Each walking toy robot has two of these links. One rocks the arms from a crank, and the other works a small air pump. The same piece should do both jobs.

- Both ends turn on 4 mm plastic pins, 84 mm apart.
- The lower pin runs on a 5 mm radius at 50 rpm.
- Room along the crank pin: 2 mm, between a moving lever and a retainer.
- In the pump the upper end works between two cheeks 2 mm apart. The piston's roof is 5.5 mm above the pin.
- Load: 40 N of push or pull if the pump jams.
- Light grease at assembly, none later.
- 200,000 pieces a year.

With about 2 mm of room at each end the link must be thin, and it must not buckle over 84 mm. Steel strip of 1.2 mm leaves 0.8 mm of total side play on the crank pin. At its narrowest it is 6 mm wide, so it buckles at π² × 210,000 × (6 × 1.2³ / 12) / 84² = 250 N, six times the load.

The ends widen to 9 mm round 4.2 mm holes. That leaves 2.4 mm of metal beside each hole, twice the thickness, so the holes punch cleanly. The end reaches 4.5 mm above the pin and clears the piston's roof. A 40 N load presses on the plastic pin with 40 / (4 × 1.2) = 8 MPa, which is moderate at this slow speed.

The link is flat and the same both ways round, so it can't be fitted wrongly. It is stamped in DC01, tumbled so that its edges don't cut the pins, and zinc plated.

CAD program (CadQuery, mm):

```python
"""Connecting rod."""

import cadquery as cq

SHAFT_RUN = 4.2
STRIP_T = 1.2
ROD_L = 84

ROD_EDGE = [(-4.5, -4.5), (3, -4.5), (9, -3), (ROD_L - 9, -3), (ROD_L - 3, -4.5), (ROD_L + 4.5, -4.5)]
ROD = [*ROD_EDGE, *((x, -y) for x, y in reversed(ROD_EDGE))]

rod = (
    cq.Workplane("XY")
    .polyline(ROD)
    .close()
    .extrude(STRIP_T)
    .edges("|Z and (not (<X or >X))")
    .fillet(5)
    .edges("|Z and (<X or >X)")
    .fillet(4.4)
    .faces(">Z")
    .workplane(origin=(0, 0, 0))
    .pushPoints([(0, 0), (ROD_L, 0)])
    .hole(SHAFT_RUN)
)

result = rod
```
